Below the overhanging nose of a dredging robot's valve body there is an L-shaped opening, which this part must close against 1 bar of water. Taking the tub floor's upper face, the centre line and the nose's inner front face as datum, the tub is 411.3 mm wide inside with 8 mm radii in its lower corners, the nose's lower edge is 174 mm up, and below it the tub's floor and side walls end 77 mm back, while above it the side walls run on to the nose's front. Three M24 bulkhead hose unions pass through the upright area, 172 mm to the right at 51 and 109 mm up and 85 mm to the left at 77 mm up; 60 are needed a year.

Two flat plates would close the opening, but would meet in a 411 mm seam at the inner corner, where a torch reaches badly. One sheet with a single fold serves as both upright wall and underside of the nose.

I use 4.76 mm S235, laser-cut and folded at 5 mm inside radius. The upright area is 174 mm high and much wider, so at 1 bar it sees about 0.5 x 0.1 x 174² / 4.76² = 67 MPa, well below yield.

The upright face stands 82 mm behind the nose's inner face, 5 mm inside the tub's edges, which leaves a ledge for the seal weld. The sheet fills the tub's inner width, and its lower corners are rounded to 8.5 mm to clear the tub's bends. The three 24.5 mm holes are cut with the outline and let the M24 unions through.

CAD program (CadQuery, mm):

```python
"""Front wall. x points to the robot's left, y to the rear and z up from the robot's origin:
the tub floor's upper face lies at z = 251.35, the nose's inner front face at y = 42.76 and the centre line at x = 0."""

import cadquery as cq

SHEET = 4.76
PLATE = 6.35
SHEET_BEND = 5
PLATE_BEND = 8
DECK_Z = 245
BODY_HALF = 212
BODY_FRONT = 125
BODY_IN, FLOOR_Z = BODY_HALF - PLATE, DECK_Z + PLATE
NOSE_TIP = 38
NOSE_CHIN = 425
FRONT_UNIONS = [(-172, 302), (-172, 360), (85, 328)]

OUTER_BEND = SHEET_BEND + SHEET

result = (
    cq.Workplane("YZ")
    .moveTo(NOSE_TIP + SHEET, NOSE_CHIN)
    .lineTo(BODY_FRONT - SHEET_BEND, NOSE_CHIN)
    .tangentArcPoint((SHEET_BEND, -SHEET_BEND))
    .lineTo(BODY_FRONT, FLOOR_Z)
    .lineTo(BODY_FRONT + SHEET, FLOOR_Z)
    .lineTo(BODY_FRONT + SHEET, NOSE_CHIN + SHEET - OUTER_BEND)
    .tangentArcPoint((-OUTER_BEND, OUTER_BEND))
    .lineTo(NOSE_TIP + SHEET, NOSE_CHIN + SHEET)
    .close()
    .extrude(BODY_IN, both=True)
    .edges("|Y and <Z")
    .fillet(PLATE_BEND + 0.5)
    .copyWorkplane(cq.Workplane("XZ"))
    .pushPoints(FRONT_UNIONS)
    .hole(24.5)
)
```
